Each fork of a pallet truck stands on a rocker that swings 58° as the fork rises. The rocker needs a shaft to swing on.

Measured from the fork's centre line:
- The rocker has a Ø20 bore through its full width, 61.5 mm to either side. A Ø6 cross hole through its hub lies 30 mm off centre.
- In each side wall of the fork sits a dry-running bush of 20 mm bore, from 62 to 82 mm. The fork's outer faces are at 82 mm, and nothing may stand out past them.
- The shaft must turn with the rocker, in the bushes.
- At worst 35 kN acts across it, shared equally by the bushes.
- It is fitted from the side, through one bush.

Dusty indoor floors, no greasing. The need is 300 a year.

The bushes fix the diameter, so strength has to come from the steel. Each bush takes 17.5 kN, centred about 10 mm outside the rocker's face. The bending moment is near 180 N m, and on Ø20 that gives about 235 MPa. Mild steel would have no margin; tempered 42CrMo4 yields at around 750.

The shaft is a plain pin, Ø19.96 and 162 mm long, so each end stays 1 mm inside the fork's outer face. Chamfers of 1 mm keep it from scoring the bush on the way in. A Ø6 cross hole 51 mm from one end meets the rocker's hole, and a spring pin locks the two. There the shaft lies deep in the hub, away from the highest bending.

Dry bushes last only on a hard, smooth surface. The bar is faced, chamfered and drilled, then induction hardened and ground centreless, which suits a pin with no head or step.

The part in build123d (millimetres):

```python
"""Rocker shaft, along z from one end; the fork's centre line crosses it at z = 81."""

import math
from build123d import *

FORK_W = 164
PIN_D = 20
PIN_PLAY = 0.04
SHAFT_L, SHAFT_LOCK_Y, SHAFT_LOCK_D = FORK_W - 2, 30, 6


def rounded(points, closed=False):
    """Lines through the points, each (Vector, radius), with arcs at the corners."""
    ends = []
    for k, (p, r) in enumerate(points):
        if not r:
            ends.append((p, p, p))
            continue
        a, b = (points[k - 1][0] - p).normalized(), (points[(k + 1) % len(points)][0] - p).normalized()
        half = math.radians(a.get_angle(b)) / 2
        ends.append((p + a * (r / math.tan(half)), p + (a + b).normalized() * (r / math.sin(half) - r), p + b * (r / math.tan(half))))
    edges = []
    for k, (start, middle, end) in enumerate(ends):
        if (start - end).length > 1e-6:
            edges.append(Edge.make_three_point_arc(start, middle, end))
        if (closed or k + 1 < len(ends)) and (end - (onward := ends[(k + 1) % len(ends)][0])).length > 1e-6:
            edges.append(Edge.make_line(end, onward))
    return Wire(edges)


def corners(path):
    return [(Vector(c[0], c[1]), c[2] if len(c) > 2 else 0) for c in path]


def facing_up(wire):
    face = Face(wire)
    return face if face.normal_at().Z > 0 else -face


def outline(*path):
    """A face through corners (x, y) or (x, y, radius)."""
    return facing_up(rounded(corners(path), closed=True))


def rod(diameter, start, end):
    way = Vector(end) - Vector(start)
    return Solid.make_cylinder(diameter / 2, way.length, Plane(start, z_dir=way))


def disc(diameter, z0, z1, at=(0, 0)):
    return rod(diameter, (*at, z0), (*at, z1))


def turned(*profile):
    """Revolves a profile of (radius, z) about z."""
    revolve(Plane.XZ * outline(*profile), Axis.Z)


def drill(diameter, spots, plane=Plane.XY, span=(-60, 60)):
    """Holes square to the plane."""
    add([plane * disc(diameter, *span, spot) for spot in spots], mode=Mode.SUBTRACT)


def plain_pin(length, diameter=PIN_D - PIN_PLAY):
    r = diameter / 2
    turned((0, 0), (r - 1, 0), (r, 1), (r, length - 1), (r - 1, length), (0, length))


with BuildPart() as shaft:
    plain_pin(SHAFT_L)
    drill(SHAFT_LOCK_D, [(0, SHAFT_L / 2 - SHAFT_LOCK_Y)], Plane.XZ)

result = shaft.part
```
